- Joins a drone's folding rotor arm to its frame hinge.
- Datum: arm axis at the frame's flat stop face; x along the arm, hinge toward −y, latch toward +y.
- Hinge: 10 mm pin along z at (0, −26), in a fork 44.3 mm wide. Two bushes, 12 mm outside and 12 long, turn on it.
- Arm tube: carbon fibre, 50 mm outside, glued in. Cables pass in a 32 mm liner centred at y = 4.
- Latch plunger: 8 mm stem along x at y = 43.5. Its disc springs, 18 mm outside, push 1,230 N on a face at x = 19, and its clip rests at x = 7.
- A catch sits at y = 34, with M5 screws at x = 58 and 82.
- A channel-shaped lever closes over the plunger. Shut, it rests on the root at y = 53.5.
- Load: 370 N of lift, 689 mm out.
- Outdoors, wet. 4,800 a year.

Lift bends the root with 370 × 0.689 = 255 N·m. The bushes take that as a couple 32 mm apart, so 8 kN each, or 66 MPa on a 10 x 12 mm bearing area.

Cutting this shape from bar would turn roughly three quarters of it into chips. At 4,800 a year a drop forging in 6061-T6 pays, with 3° of draft. Only the working faces are milled and bored. Metal fills a die's sharp corners badly and can fold over them, so a general note on the forging drawing rounds every forged corner: 3 mm inside and 1.5 mm outside. On the ledge beside the tower, only 2.5 mm wide, the two radii run into one another. The die is cut from that drawing. The model shows the finished part and leaves these radii out, like the milling stock on the ends.

The knuckle is 44 mm long, which leaves 0.15 mm each side in the fork. The tube's socket is 88 mm deep and bored to 50.2 mm for a thin bond line. Its wall is 3.9 mm, falling to 2.9 toward the mouth. A web ties knuckle and sleeve together.

On the latch side a 12 mm long tower guides the plunger and backs its springs. The M5 threads run through the pad into the socket, so the catch's screws also pin the tube.

Carbon fibre corrodes bare aluminium in the wet, and 0.1 mm of glue may not keep the two apart everywhere, so a bare joint could work loose. The machined root is therefore anodised all over, 10 µm thick, before the bushes and the tube go in. The film is left unsealed, because glue holds better on it, and paint seals the outside. It narrows the bushes' bore by about 0.01 mm, which the reamer allows for.

The part in FreeCAD (millimetres):

```python
"""Arm root."""

import math
import FreeCAD as App
import Part
from FreeCAD import Vector

NX = Vector(-1, 0, 0)
PY = Vector(0, 1, 0)
PZ = Vector(0, 0, 1)
BOTH = (1, -1)
PIN_OFFSET = 26
ROOT_L, ROOT_STEP, ROOT_R, ROOT_NECK_R, ROOT_FLOOR, ROOT_BORE = 110, 70, 29, 28, 22, 50.2
KNUCKLE_R = 13
KNUCKLE_HALF = 22
BUSH_D = 12
SPOT_D = 27
THROAT_D = 32
THROAT_Y = 4
FORGE_DRAFT = 3
PAD_Y, PAD_HALF, PAD_L, STOP_FACE_Y = 34, 12, 92, -15
TUBE_SCREW_X = (58, 82)
DOWEL_RUN = 8.1
LEVER_TOP = 56.5
LEVER_WEB = 3
TOWER_X, TOWER_HALF, TAPPET_Y = (7, 19), 9.5, 43.5


def brick(x, y, half_z):
    return Part.makeBox(x[1] - x[0], y[1] - y[0], 2 * half_z, Vector(x[0], y[0], -half_z))


def turned(profile):
    """A body of revolution about x, from its (radius, x) corners."""
    points = [Vector(x, 0, -r) for r, x in profile]
    face = Part.Face(Part.makePolygon(points + points[:1]))
    return face.revolve(Vector(0, 0, 0), Vector(1, 0, 0), 360)


def drafted(outline, half):
    """A block about the plane z = 0, with draft both ways, from its anticlockwise (x, y) corners."""
    inset = half * math.tan(math.radians(FORGE_DRAFT))
    corners = [Vector(x, y, 0) for x, y in outline]
    ends = []
    for i, p in enumerate(corners):
        u = (p - corners[i - 1]).normalize()
        v = (corners[(i + 1) % len(corners)] - p).normalize()
        ends.append(p + (v - u) * (inset / u.cross(v).z))
    sections = []
    for points, z in ((ends, -half), (corners, 0), (ends, half)):
        points = [p + Vector(0, 0, z) for p in points]
        sections.append(Part.makePolygon(points + points[:1]))
    return Part.makeLoft(sections, True, True)


def cutters(holes):
    """What the drills, reamers and taps take out."""
    return [Part.makeCylinder(d / 2, depth, at, out * -1) for at, out, d, depth in holes]


# Each hole: at, out, d, depth
ROOT_HOLES = ([(Vector(0, -PIN_OFFSET, k * ROOT_R), PZ * k, SPOT_D, ROOT_R - KNUCKLE_HALF) for k in BOTH]
              + [(Vector(0, -PIN_OFFSET, KNUCKLE_HALF), PZ, BUSH_D, 2 * KNUCKLE_HALF),
                 (Vector(0, THROAT_Y, 0), NX, THROAT_D, ROOT_FLOOR + 1)]
              + [(Vector(x, PAD_Y, 0), PY, 5, 11) for x in TUBE_SCREW_X])
TOWER_TOP = LEVER_TOP - LEVER_WEB
TOWER_HOLE = (Vector(TOWER_X[0], TAPPET_Y, 0), NX, DOWEL_RUN, TOWER_X[1] - TOWER_X[0])


def root_forging():
    """Sleeve, knuckle, latch pad and the plunger's tower. Pad and tower have 1.5 mm over where they are milled.
    The sleeve's ends and the knuckle's have their finished size.
    Corners are sharp here; the forging drawing's note rounds them, 3 mm inside and 1.5 mm outside."""
    sleeve = turned([(0, 0), (ROOT_R, 0), (ROOT_R, ROOT_STEP), (ROOT_NECK_R, ROOT_STEP + 1), (ROOT_NECK_R, ROOT_L), (0, ROOT_L)])
    knuckle_end_r = KNUCKLE_R - KNUCKLE_HALF * math.tan(math.radians(FORGE_DRAFT))
    knuckle = [Part.makeCone(KNUCKLE_R, knuckle_end_r, KNUCKLE_HALF, Vector(0, -PIN_OFFSET, 0), PZ * k) for k in BOTH]
    # the web behind the knuckle
    web = drafted([(2, -18), (2, -PIN_OFFSET - KNUCKLE_R + 1), (46, -22), (46, -18)], KNUCKLE_HALF - 4)
    pad = drafted([(4, 20), (PAD_L, 20), (PAD_L, PAD_Y + 1.5), (4, PAD_Y + 1.5)], PAD_HALF)
    tower = drafted([(TOWER_X[0] - 1.5, 30), (TOWER_X[1] + 1.5, 30), (TOWER_X[1] + 1.5, TOWER_TOP + 1.5), (TOWER_X[0] - 1.5, TOWER_TOP + 1.5)], TOWER_HALF)
    return sleeve.multiFuse(knuckle + [web, pad, tower]).removeSplitter()


# Anodised all over after machining, before the bushes and the tube go in
root = root_forging()
for tool in (brick((0, TOWER_X[0]), (PAD_Y, 60), 20),
             brick(TOWER_X, (TOWER_TOP, 60), 20),
             brick((TOWER_X[1], ROOT_L), (PAD_Y, 60), 20),
             brick((-20, 0), (STOP_FACE_Y, 50), 40)):
    root = root.cut(tool)
r = ROOT_BORE / 2
root = root.cut(turned([(0, ROOT_FLOOR), (r, ROOT_FLOOR), (r, ROOT_L - 0.5), (r + 0.5, ROOT_L), (0, ROOT_L)]))
for tool in cutters(ROOT_HOLES + [TOWER_HOLE]):
    root = root.cut(tool)

result = root.removeSplitter()
Part.show(result)
```
